This carrier holds the electronics in a dry tube and draws out with its rear cap. From the tube's axis and the rear fixing plane, four M3 standoffs end in that plane at 41 mm radius, 54° and 126° up from port and their mirror images below. The tube is 110.3 mm inside, narrowing to 109.5 mm for support 174 to 181 mm forward, and near the fixings. Above go a 76 x 76 mm board (holes ±33.5 mm; 12.5 and 79.5 mm forward) and a computer (±24.5 mm; 91 and 149 mm). Below go a 76 x 66 mm board (±33.5 mm; 14.5 and 71.5 mm), a 36 x 60 mm modem (one hole 14 mm to port, 159 mm forward; one 14 mm to starboard, 107 mm) and six 16 x 27 x 6 mm controllers. A micro servo, body 22.8 x 12.2 mm, tilts a 9 g camera about a crosswise axis 222 mm forward; its ears seat 23 mm to port, with screws 8.6 mm ahead of the axis and 19.2 mm behind it. The body reaches 6.1 mm ahead of the axis and 15.9 mm outboard of the ears. All this passes the bow flange, 90 mm inside, into a dome of 42 mm inner radius, centred where the tilt axis crosses the tube's. Leak probes belong on the tube's floor at both ends. 40 a year.

Boards on two faces, a servo out in front and probes at the bottom would take many brackets. Printed in PA12 with its rings flat, it is one piece, and it insulates.

An 88 x 3 mm shelf lies across the tube's axis. The rear ring, 96 mm outside, bolts to the standoffs. The front ring, 108.7 mm, rests in the 109.5 mm seat with 0.4 mm of play all round, so the shelf is held at both ends yet slides out. Both rings are open inside for leads.

Bosses raise the boards 6 mm off the shelf, and tapping screws go straight into them. Two windows open the shelf under the boards. The controllers are taped below.

An arm 8 mm thick and 20 mm high reaches 56 mm ahead of the front ring and carries the servo; its pocket leaves 0.25 mm round the body. The servo's outer front corners lie 39.8 mm from the dome's centre, 2.2 mm clear of it. A 12 mm tab takes the rear probe down to 0.75 mm above the floor; the front ring carries the other.

The model, in CadQuery:

```python
"""Tray. The origin lies on the tube's axis; the rear fixing plane is y = 123, forward is -y, port +x and up +z."""

import math
import cadquery as cq

CLEAR = {3: 3.4, 4: 4.5, 5: 5.5}
PILOT = {2.2: 1.7, 2.9: 2.3}  # for tapping screws
HULL_Y = (-82, 148)
HULL_SEAT = 109.5
FLANGE_T = 10
DOME_RISE = 7
CAP_SPIGOT = 5
POST_R, POST_ANGLES, POST_L = 41, (54, 126, 234, 306), 30
CAMERA_Y = HULL_Y[0] - FLANGE_T - DOME_RISE
CAP_Y = HULL_Y[1] + FLANGE_T
TRAY_W = 88
TRAY_T = 3
TRAY_Y = (-56, CAP_Y - CAP_SPIGOT - POST_L)
BOSS_TOP = 7.5
CONTROL_BOARD, CONTROL_Y, POWER_BOARD, POWER_Y, BOARD_EDGE = (76, 76), 77, (76, 66), 80, 4.5
COMPUTER_Y, COMPUTER_HOLES = -7, [(x, y) for x in (-24.5, 24.5) for y in (-39, 19)]
MODEM_Y, MODEM_HOLES = -10, [(-14, -26), (14, 26)]
TRAY_RING_T, PROBE, PROBE_LIFT = 4, (12, 7, 3), 0.75  # a leak probe's sponge ends so far above the tube's seat
SERVO_X = 23
SERVO_ARM_T = 8
SERVO_HOLES = (-19.2, 8.6)


def sin(degrees):
    return math.sin(math.radians(degrees))


def cos(degrees):
    return math.cos(math.radians(degrees))


def block(x, y, z):
    return cq.Workplane("XY", origin=(x[0], y[0], z[0])).box(x[1] - x[0], y[1] - y[0], z[1] - z[0], centered=False)


def board_holes(size):
    return [(i * (size[0] / 2 - BOARD_EDGE), j * (size[1] / 2 - BOARD_EDGE)) for i in (-1, 1) for j in (-1, 1)]


SERVO = cq.Plane(origin=(SERVO_X, CAMERA_Y, 0), xDir=(0, -1, 0), normal=(-1, 0, 0))

shelf = (-TRAY_T / 2, TRAY_T / 2)
tray = block((-TRAY_W / 2, TRAY_W / 2), TRAY_Y, shelf)
for y, outside, inside in ((TRAY_Y[0] + TRAY_RING_T, HULL_SEAT - 0.8, TRAY_W - 4), (TRAY_Y[1], 96, 72)):  # the front ring rests in the tube
    tray = tray.union(cq.Workplane("XZ", origin=(0, y, 0)).circle(outside / 2).circle(inside / 2).extrude(TRAY_RING_T))
tray = tray.union(block((-PROBE[0] / 2, PROBE[0] / 2), (TRAY_Y[1] - TRAY_RING_T, TRAY_Y[1]), (PROBE_LIFT - HULL_SEAT / 2, -45)))  # a tab takes the rear probe down to the floor
tray = tray.cut(
    cq.Workplane("XZ", origin=(0, TRAY_Y[1], 0))
    .pushPoints([(POST_R * cos(a), POST_R * sin(a)) for a in POST_ANGLES])
    .circle(CLEAR[3] / 2)
    .extrude(TRAY_RING_T)
)
for y in (CONTROL_Y, MODEM_Y):
    tray = tray.cut(cq.Workplane("XY", origin=(0, y, 0)).box(18, 44, 2 * TRAY_T).edges("|Z").fillet(5))
for holes, y, way, screw in (
    (board_holes(CONTROL_BOARD), CONTROL_Y, 1, 2.9),
    ([(-u, -v) for u, v in COMPUTER_HOLES], COMPUTER_Y, 1, 2.2),
    (board_holes(POWER_BOARD), POWER_Y, -1, 2.9),
    (MODEM_HOLES, MODEM_Y, -1, 2.2),
):
    points = [(way * u, y + v) for u, v in holes]
    posts = cq.Workplane("XY").pushPoints(points).circle(2.4 * screw / 2).extrude(way * BOSS_TOP)
    bores = (
        cq.Workplane("XY", origin=(0, 0, way * BOSS_TOP))
        .pushPoints(points)
        .circle(PILOT[screw] / 2)
        .extrude(-way * (9 if screw > 2.5 else 6))
    )
    tray = tray.union(posts).cut(bores)
tray = tray.union(block((SERVO_X, SERVO_X + SERVO_ARM_T), (CAMERA_Y - 13, TRAY_Y[0] + 5), (-10, 10)))  # the servo's arm
tray = tray.cut(cq.Workplane(SERVO).center(-5.3, 0).box(23.3, 12.7, 2 * SERVO_ARM_T))
tray = tray.cut(
    cq.Workplane(SERVO).pushPoints([(x, 0) for x in SERVO_HOLES]).circle(PILOT[2.2] / 2).extrude(-SERVO_ARM_T)
)

result = tray
```
